A sealed cabinet is being fed with cold air, and the surplus must lift a light valve to get out. This is the valve's moving disc. It should open between 0.3 and 1 kPa, rise 7 mm, and close by itself.

From the seat plane, upward:
- Two seats: one from 17 to 21 mm across, one from 38 to 39.6. The air acts between them.
- On them lies a loose soft seal, 42 x 17.5 x 1 mm, 1.3 g. Bend it about 0.2 mm down between the seats, so it touches both.
- Guide: an aluminium post, 17 mm across, up to 22.
- At 22: a flat stop, 20 mm across. Round it, at 24.5, the spring's upper seat.
- Spring: 22.5 outside, 21.1 inside, 32 long when free, 0.029 N/mm.

Warm, sometimes damp air. 1,500 a year.

The disc must be light and slide without sticking, so it is turned from aluminium and runs 0.5 mm loose on the post. Its 17.5 mm bore is 13.4 mm long, which keeps it from tilting and jamming.

A rib, 31 mm across and 1 mm wide, presses on the seal about midway between the seats. It is 0.8 mm high, so the plate stays clear of the seal over the seats.

The spring stands on the plate, 3 mm above the seat plane, and is 21.5 mm long there: (32 − 21.5) x 0.029 = 0.30 N. Disc and seal add 0.08 N. Over the 788 mm² between the seats it opens at 0.38/788 N/mm², about 0.5 kPa.

The 20 mm hub centres the spring. Its top meets the stop after exactly 7 mm, so the spring never closes up.

The model, in OpenSCAD:

```openscad
// Relief disc. Zero is the rib's underside, 0.8 mm above the seat plane when shut.
// SEAT_Z, POST_TOP and DISC_Z count from the underside of the cooler's base, 94 mm below the seat plane.

$fn = 96;

EDGE = 0.3;
SEAT_Z = 94;
POST_D = 17;
POST_TOP = 116;
DISC_D = 42;
DISC_T = 1.4;
RIB_D = 31;
RIB_W = 1;
RIB_H = 0.8;
HUB_D = 20;
LIFT = 7;
SEAL_T = 1;
SEAL_SAG = 0.2;
GUIDE_D = POST_D + 0.5;
DISC_Z = SEAT_Z + SEAL_T - SEAL_SAG;
DISC_TOP = RIB_H + DISC_T;
HUB_TOP = POST_TOP - DISC_Z - LIFT;

module disc() {
    rotate_extrude()
        polygon([
            // underside, with the rib
            [GUIDE_D / 2, RIB_H],
            [RIB_D / 2 - RIB_W, RIB_H],
            [RIB_D / 2 - RIB_W, 0],
            [RIB_D / 2, 0],
            [RIB_D / 2, RIB_H],
            // disc
            [DISC_D / 2, RIB_H],
            [DISC_D / 2, DISC_TOP],
            // hub, with its chamfered rim
            [HUB_D / 2, DISC_TOP],
            [HUB_D / 2, HUB_TOP - EDGE],
            [HUB_D / 2 - EDGE, HUB_TOP],
            [GUIDE_D / 2, HUB_TOP]
        ]);
}

disc();
```
